A toy's on-off switch has a bare knob that is too small for a finger, and needs a cap. The knob is 3 mm fore and aft, 3.9 mm across and 7 mm tall, and it travels 2.2 mm across. The cap works in an opening in the battery cover, 6.4 mm fore and aft by 9.3 mm across, centred on the travel and set 0.1 mm aft of the knob's middle. The cover's surface there is about 1.2 mm below the top of the knob, and its underside about 1.3 mm lower still. The cover lifts past the cap each time the batteries are changed, so the cap has to stay on the knob. It swings up on its front end, about 62 mm ahead of the cap, and the opening moves some 0.5 mm forward before it is clear. A thumb pushes it sideways with some 5 N, indoors. It is fitted once, at the factory, in 40,000 toys a year.

The cap should go on with one push and stay, so I mould it in ABS, which is springy enough for a press fit. Its pocket is 0.06 mm smaller than the knob each way and takes the top 4 mm. The lowest 0.4 mm of the pocket flares, so the cap finds the knob, and the 3.6 mm above that grips.

The body is 5.3 by 6.3 mm. With the 2.2 mm of travel it needs 8.5 of the opening's 9.3 mm, and fore and aft it has 1.1 mm to spare. That leaves walls of about 1.2 mm round the knob. The sides taper upward, and behind the cap the opening has 0.65 mm for the 0.5 mm that it swings forward, so the cover can't catch on the cap as it lifts.

The top stands 1.2 mm over the knob, with three ribs 0.8 mm high that run fore and aft, square to the push. The thumb gets about 3 mm of height above the cover to push on.

CAD program (build123d, mm):

```python
"""Slider. A ribbed cap, pressed on to the switch's knob; z = 0 is the knob's top."""

from math import radians, tan
from build123d import *

PRESS = 0.06  # the pocket is this much smaller than the knob
DRAFT = 1
LEAD_IN = 0.4
KNOB = (3, 3.9, 7)
SLIDER_SIZE = (5.3, 6.3)
SLIDER_GRIP = 4
SLIDER_TOP = 1.2
SLIDER_RIB = 0.8


def level(z):
    return Plane.XY.offset(z)


def rib(places, size, start, end, draft=DRAFT / 2, mode=Mode.ADD):
    """A rectangular rib or window that has its size at start and widens by the draft toward end."""
    grow = 2 * abs(end - start) * tan(radians(draft))
    for x, y in places:
        ends = [Pos(x, y, z) * Wire.make_rect(size[0] + more, size[1] + more) for z, more in ((start, 0), (end, grow))]
        add(Solid.make_loft(ends, ruled=True), mode=mode)


def tub(size, radius, start, end, rounded=0):
    """A block with round corners that has its size at start and narrows by the draft toward end, where its edge may be rounded."""
    with BuildPart() as block:
        with BuildSketch(level(start)):
            RectangleRounded(*size, radius)
        extrude(amount=abs(end - start), dir=(0, 0, end - start), taper=DRAFT)
        if rounded:
            fillet(block.edges().group_by(Axis.Z)[-1 if end > start else 0], rounded)
    return block.part


with BuildPart() as part:
    add(tub(SLIDER_SIZE, 0.6, -SLIDER_GRIP, SLIDER_TOP))
    rib([(0, 0)], [size - PRESS for size in KNOB[:2]], 0, -SLIDER_GRIP, 0, Mode.SUBTRACT)
    rib([(0, 0)], [size - PRESS for size in KNOB[:2]], LEAD_IN - SLIDER_GRIP, -SLIDER_GRIP, 15, Mode.SUBTRACT)
    rib([(0, k * 2.2) for k in (-1, 0, 1)], (SLIDER_SIZE[0] - 1.2, 0.8), SLIDER_TOP + SLIDER_RIB, SLIDER_TOP, 15)

result = part.part
```
